- Keeps walls and fingers off one propeller of a small indoor quadcopter, over at least 65° on its outward side.
- Datum: motor axis; z = 0 at the floor; +X outward, arm toward −X, within 7°.
- Mounts from below on a round socket, radius 5.4 mm at z = 14, tapering 1° downward to z = 2.5. On the outward side, its ribs start at z = 14.
- Two lugs on the socket at ±103° from +X: 1.8 mm wide, crest radius 5.8 mm at z = 12.2, ramped below, upper face 25° to the axis.
- The arm's underside is at z = 6.5. Under it, stay within 7.2 mm radius and let two 0.75 mm leads out at z = 5.7.
- Propeller: 65 mm diameter, underside at z = 33 near the tip and 31.5 further in.
- Load: 10 N inward at the outermost point, without touching the blade.
- Fitted and removed by hand. Stay within 45 mm radius.
- 40,000 a year.

The knock sets the stiffness, so I mould it in PA6 with 30% glass. The bow is 2.3 mm thick at 36.2 mm radius, which leaves 2.55 mm to the blade tip at its middle. I estimate 2.3 mm of movement at 10 N; this needs a test.

Two rails carry the bow and pass well under the blade. They are 2.7 × 4.4 mm along their length and swell to 3.2 × 5.2 mm at the collar, where bending is greatest. A brace at 16.4 mm radius and one spoke tie them together.

The collar reaches z = 14 on the outward side but only 6.2 under the arm, with a 3.2 mm notch for the leads. Its tall part ends in two finger wings. Beside them, barbs catch about 0.3 mm behind the lugs. They take the lugs' 25° slope, so a firm pull down releases them. Each groove below a barb runs open to the bottom, so the mould needs no slide.

The part in build123d (millimetres):

```python
"""Guard."""

import bisect
import functools
import math
from build123d import *

DRAFT = 1.0
FINE_DRAFT = 0.6
SHUT_DRAFT = 3.5  # edges along which the mould's halves shut on each other
SOCKET_R = 5.4
SOCKET_FOOT = 2.5
LUG_Z = 12.2
LUG_W = 1.8
LUG_OUT = 0.4
LUG_ANGLES = (103, -103)
LUG_BACK = 25  # lugs and barbs meet at this angle to the axis, so that a firm pull takes the guard off
LEAD_SLOT = 3.2
COLLAR_R, COLLAR_TOP, RING_TOP, COLLAR_HALF = 6.6, 14, 6.2, 107
COLLAR_PLAY = 0.1
WING_R, WING_T = 9.1, 1.0
BOWL = [(4, 9.0), (6, 9.4), (16, 12.6), (26, 18.9), (31, 23.6), (34.5, 28.3), (37.5, 32.3), (41, 35)]  # radius, mid height
BOW_R, BOW_W = 36.2, 2.3
RAIL_SIZE = [(6, 3.2, 5.2), (12, 2.7, 4.4), (24, 2.7, 4.4), (35, BOW_W, 5.0)]  # radius, width, height
RAIL = [(6.2, 59), (16, 61), (26, 58), (32, 53.7), (35.6, 45), (BOW_R, 37), (BOW_R, 27), (BOW_R, 16), (BOW_R, 5.5)]  # radius, angle
BRACE_R, BRACE_W, BRACE_H, SPOKE_W, SPOKE_H, SPOKE_FLARE = 16.4, 1.7, 3.6, 1.6, 3.2, 1.4
PAD_HALF, GROOVE_PAD_HALF, PAD_OUT = 13, 18, 0.25  # pads on the collar, under each rail's root and over each groove


def polar(r, angle):
    return r * math.cos(math.radians(angle)), r * math.sin(math.radians(angle))


def lean(height, angle=FINE_DRAFT):
    """How far a drafted face moves sideways over this height."""
    return height * math.tan(math.radians(angle))


def outline(points):
    """A polygon; a third number rounds that corner."""
    with BuildSketch() as sketch:
        Polygon(*[p[:2] for p in points], align=None)
        for x, y, radius in (p for p in points if len(p) > 2):
            fillet(sketch.vertices().sort_by_distance((x, y, 0))[0], radius)
    return sketch.sketch


def slab(points, y0, y1):
    """A side profile (x, z) drawn from y0 to y1."""
    with BuildPart() as part:
        with BuildSketch(Plane.XZ.offset(-y0)):
            add(outline(points))
        extrude(amount=y0 - y1)
    return part.part


def beam_x(points, x0, x1):
    """A cross section (y, z) drawn from x0 to x1."""
    return Rot(Z=90) * slab(points, -x1, -x0)


def block(x0, x1, y0, y1, z0, z1):
    return Solid.make_box(x1 - x0, y1 - y0, z1 - z0, Plane((x0, y0, z0)))


def turned(points, start=0, end=360):
    """A profile (r, z) turned about Z from one angle to the other."""
    with BuildPart() as part:
        with BuildSketch(Plane.XZ.rotated((0, 0, start))):
            add(outline(points))
        revolve(axis=Axis.Z, revolution_arc=end - start)
    return part.part


def lug_back(r, z):
    """The sloping back of a lug, or the face of its barb: from the crest at (r, z) in to the socket's wall."""
    wall = SOCKET_R - COLLAR_PLAY
    return [(r, z), (wall, z + (r - wall) / lean(1, LUG_BACK))]


def socket_r(z):
    """The socket is widest at the top of the guard's collar."""
    return SOCKET_R - lean(abs(z - COLLAR_TOP), DRAFT)


@functools.cache
def bowl_line():
    return Spline(*BOWL, mode=Mode.PRIVATE)


def bowl_z(r):
    """The mid height of the guard's rails, this far from the motor's axis."""
    return bowl_line().intersect(Axis((r, 0, 0), (0, 1, 0))).vertices()[0].Y


def bar_section(x, y, across, width, height):
    """An upright section of the guard about (x, y), with flat sides and rounded edges, which leans as the bowl does."""
    ends = [bowl_z(math.hypot(x + k * across.X * width / 2, y + k * across.Y * width / 2)) for k in (-1, 1)]
    side = [(0.62, -0.97), (0.92, -0.78), (0.97, -0.42), (1, 0), (0.97, 0.42), (0.92, 0.78), (0.62, 0.97)]
    corners = [(0, -1), *side, (0, 1), *[(-a, -b) for a, b in side]]
    points = [Vector(x, y, sum(ends) / 2 + a * (ends[1] - ends[0]) / 2 + b * height / 2) + across * a * width / 2 for a, b in corners]
    return Face(Wire([Edge.make_spline(points, periodic=True, parameters=list(range(len(points) + 1)))]))


def rail_size(r):
    """The width and height of the guard's rail, this far from the motor's axis."""
    k = min(max(bisect.bisect([row[0] for row in RAIL_SIZE], r), 1), len(RAIL_SIZE) - 1)
    (r0, *inner), (r1, *outer) = RAIL_SIZE[k - 1:k + 1]
    return [a + (b - a) * min((r - r0) / (r1 - r0), 1) for a, b in zip(inner, outer)]


def collar_bore(z):
    return socket_r(z) + COLLAR_PLAY


@functools.cache
def make_guard():
    half = [polar(*p) for p in RAIL]
    path = Spline(*half, *[(x, -y) for x, y in half[::-1]], mode=Mode.PRIVATE)
    sections = []
    for k in range(49):
        point, way = path @ (k / 48), path % (k / 48)
        sections.append(bar_section(point.X, point.Y, Vector(-way.Y, way.X), *rail_size(point.length)))
    root_z, ring_z = bowl_z(COLLAR_R), RING_TOP - 0.3
    with BuildPart() as guard:
        loft(sections)
        revolve(bar_section(*polar(BRACE_R, -60), Vector(*polar(1, -60)), BRACE_W, BRACE_H), Axis.Z, 120)
        loft([bar_section(r, 0, Vector(0, 1), SPOKE_W * size, SPOKE_H * size) for r, size in ((COLLAR_R - 0.6, SPOKE_FLARE), (BRACE_R, 1))])
        add(turned([(4, SOCKET_FOOT), (COLLAR_R - lean(root_z - SOCKET_FOOT), SOCKET_FOOT), (COLLAR_R, root_z),
                    (COLLAR_R - lean(COLLAR_TOP - root_z), COLLAR_TOP), (4, COLLAR_TOP)], -COLLAR_HALF, COLLAR_HALF))
        add(turned([(4, SOCKET_FOOT), (COLLAR_R - 0.05, SOCKET_FOOT), (COLLAR_R, RING_TOP), (4, RING_TOP)], COLLAR_HALF, 360 - COLLAR_HALF))
        pad = lambda z: [(5, SOCKET_FOOT), (COLLAR_R + PAD_OUT - lean(z - SOCKET_FOOT), SOCKET_FOOT), (COLLAR_R + PAD_OUT, z)]
        for side, lug in zip((1, -1), LUG_ANGLES):
            add(turned([*pad(root_z), (5, root_z)], side * RAIL[0][1] - PAD_HALF, side * RAIL[0][1] + PAD_HALF))
            add(turned([*pad(root_z), (COLLAR_R + 0.05, COLLAR_TOP), (5, COLLAR_TOP)], *sorted((lug - side * GROOVE_PAD_HALF, side * (COLLAR_HALF - 1)))))
            add(turned([*pad(ring_z), (5, ring_z)], *sorted((side * COLLAR_HALF, lug + side * (GROOVE_PAD_HALF + 2)))))
        for side in (1, -1):  # finger wings, by which the collar is pushed on and off
            with BuildSketch(Plane(origin=(*polar(5, side * COLLAR_HALF), 0), x_dir=polar(1, side * (COLLAR_HALF + 90)), z_dir=polar(side, side * COLLAR_HALF))) as wing:
                t = WING_T / 2
                Polygon((lean(7) - t, SOCKET_FOOT), (t - lean(3.4), SOCKET_FOOT), (t, ring_z), (t - lean(8), COLLAR_TOP), (lean(4.5) - t, COLLAR_TOP), (-t, root_z), align=None)
            extrude(amount=side * (WING_R - 5))
        add(turned([(0, 0), (collar_bore(0), 0), (collar_bore(COLLAR_TOP - 0.3), COLLAR_TOP - 0.3), (collar_bore(COLLAR_TOP) + 0.3, COLLAR_TOP), (0, COLLAR_TOP)]), mode=Mode.SUBTRACT)
        for side in LUG_ANGLES:  # each groove ends under a barb
            add(lug_groove(side), mode=Mode.SUBTRACT)
        add(block(-8, -4, -LEAD_SLOT / 2, LEAD_SLOT / 2, 4.6, 8), mode=Mode.SUBTRACT)  # for the motor's leads
    return guard.part


def lug_groove(angle, grow=0.0):
    """The way of a socket's lug up to its barb; it widens toward its mouth."""
    half, r, top = LUG_W / 2 + 0.15 + grow, SOCKET_R + LUG_OUT + 0.03 + grow, LUG_Z + 0.05 + grow
    barb = lug_back(r, top)
    end = barb[-1][1]
    mouth, tip = half + lean(top, SHUT_DRAFT), half - lean(end - top, SHUT_DRAFT)
    return Rot(Z=angle) * (turned([(4, 0), (r + lean(LUG_Z), 0), *barb, (4, end)], -45, 45) & beam_x([(-mouth, 0), (mouth, 0), (tip, end), (-tip, end)], 0, 9))


result = make_guard()
```
